A solenoid beside a breaker's mechanism closes it through this shaft, which carries a lever at each place. Sizes run to the right from the closing lever's middle.

- Two bushes bored 25 mm in the mechanism, from 24.5 to 44.5 mm on both sides. A third, bored 16 mm, in the welded frame from 248 to 260 mm.
- Lever hubs bored 25 mm, with upright 10 mm cross holes: closing lever at -14.5 and 14.5 mm, solenoid's lever at 61.5 and 176.5 mm. Both levers point the same way.
- Fitting: from the left through a 28 mm hole, with bushes and levers already in place. The mechanism is shimmed and shifted in the frame, by up to 1 mm either way, until the shaft turns freely.
- Load: 2040 N at 173 mm radius in each closing, up to 5100 N if it jams near the end. Twist wastes stroke, so keep it under 0.5 degrees between the levers' nearest cross holes.
- Turns 8.9 degrees, up to twice a minute.
- Indoors; 600 a year.

The shaft has to slide in from one end through finished bushes and hubs, so it has no collar and only steps down. It is 24.94 mm in diameter up to 247 mm, then 15.9 mm for the last bush. That end has 0.1 mm of play against 0.06 mm at the others, because three bushes in two assemblies never line up exactly. It only covers what the shimming leaves: a welded frame's error is far more than 0.1 mm.

Four 10 mm cross holes lie in one plane, which sets the two levers parallel. They are also the weak sections: about 3046 - 1037 = 2009 mm³ is left against torsion. A jam gives up to 5100 x 0.173 = 882 N m, or 439 MPa in shear. Mild steel yields at about 136 MPa, so the shaft is turned from 42CrMo4, quenched and tempered, and zinc plated. As usually supplied at this diameter, that steel yields at about 750 MPa, or 433 MPa in shear, so a jam would just twist the shaft for good. It must be tempered to a yield of at least 900 MPa, or 520 MPa in shear, which is 18% over the jam, and baked after plating, so that hydrogen doesn't make it brittle.

Between the nearest holes of the two levers only 47 mm of shaft twists. At 353 N m that is 0.3 degrees, or just under 1 mm at the solenoid.

The part in CadQuery (millimetres):

```python
"""Closing shaft."""

import cadquery as cq

RUN = 0.06
HALF, PLATE = 260, 5
INNER = HALF - PLATE
CLOSER_D = 25
CLOSER_END = 16
LEVER_T = 10
HUB_L = 19
HUB_PIN = 10  # two to each lever: they shear at 1750 N m, five times the working torque and twice that of a jam
LONG_HUB_L = 105
END_BOSS = 6
CLOSER_SHOULDER = INNER - END_BOSS - 2
SOLENOID = (162, 67)
HUB_X = [x + s * (LEVER_T + HUB_L) / 2 for x, s in ((0, -1), (0, 1), (SOLENOID[0], 1))]
LONG_HUB_X = SOLENOID[0] - LEVER_T / 2 - LONG_HUB_L + HUB_L / 2  # its pin
HUB_PIN_X = sorted([*HUB_X, LONG_HUB_X])

r, end, shoulder = (CLOSER_D - RUN) / 2, (CLOSER_END - 0.1) / 2, CLOSER_SHOULDER
shaft = (
    cq.Workplane("XY")
    .polyline([
        (-46, 0), (-46, r - 1), (-45, r), (shoulder - 1, r), (shoulder, r - 1),
        (shoulder, end), (HALF, end), (HALF + 1, end - 1), (HALF + 1, 0),
    ])
    .close()
    .revolve(360, (0, 0, 0), (1, 0, 0))
)
pins = (
    cq.Workplane("XY")
    .pushPoints([(x, 0) for x in HUB_PIN_X])
    .circle(HUB_PIN / 2)
    .extrude(CLOSER_D, both=True)
)

result = shaft.cut(pins)
```
